- A steel junction box on a vibrating blasting machine needs a rim that its cover can seal on.
- Box: square tube, 100 mm outside, 3 mm wall, 6 mm corner radius. The rim is joined permanently to its open end. Datum is the tube's axis.
- Cover: 2 mm sheet on a 3 mm rubber gasket, held by four M5 screws at ±41 mm both ways, with bonded sealing washers under their heads. Gasket and cover will copy the rim's outline.
- A terminal block, 84 mm wide and 24 mm high, must pass through the opening after the rim is in place.
- A spanner must also reach the nuts of cable glands on the box's rear wall.
- Conductive dust must stay out. The cover is opened for service.
- Production: 10 a year.

The screws sit where the tube's inner corners are, so the rim has to fill those corners and stay open everywhere else. That gives an eight-sided window, 86 mm wide and 88 mm high.

Its full width holds over the middle 60 mm of height, where the 84 mm terminal block passes with 1 mm to spare each side. The cut corners leave land for the threads: 2.8 mm of metal between each hole and the window.

The rim is mild steel S235, 5 mm thick, which gives the M5 screws one diameter of thread with no nuts inside the box. The gasket gets a flat face 7 mm wide at the sides and 9 mm at top and bottom. Outside it measures 100 by 106 mm, standing 3 mm proud at top and bottom. It is laser-cut, tapped, welded on and painted.

The part in build123d (millimetres):

```python
"""Box frame."""

from build123d import *

BOX = 100
BOX_FRAME_T = 5
BOX_SCREW = 41
BOX_SCREWS = [(x, y) for x in (-BOX_SCREW, BOX_SCREW) for y in (-BOX_SCREW, BOX_SCREW)]


def contour(*corners, mode=Mode.ADD):
    """A polygon in the open sketch; a corner's third number is its radius."""
    add(rounded(corners), mode=mode)


def rounded(corners):
    with BuildSketch() as shape:
        Polygon(*[c[:2] for c in corners], align=None)
        for corner in corners:
            if len(corner) > 2:
                fillet(shape.vertices().sort_by_distance(corner[:2])[0], corner[2])
    return shape.sketch


def holes(places, d):
    with Locations(*places):
        Circle(d / 2, mode=Mode.SUBTRACT)


def both_sides(half):
    """An outline from its right half."""
    return [*half, *[(-c[0], *c[1:]) for c in reversed(half)]]


thick = BOX_FRAME_T
d = 5
window = True

with BuildPart() as frame:
    with BuildSketch():
        RectangleRounded(BOX, BOX + 6, 3)
        if window:
            contour(*both_sides([(31, -44, 3), (43, -31, 3), (43, 31, 3), (31, 44, 3)]), mode=Mode.SUBTRACT)
        holes(BOX_SCREWS, d)
    extrude(amount=thick)

result = frame.part
```
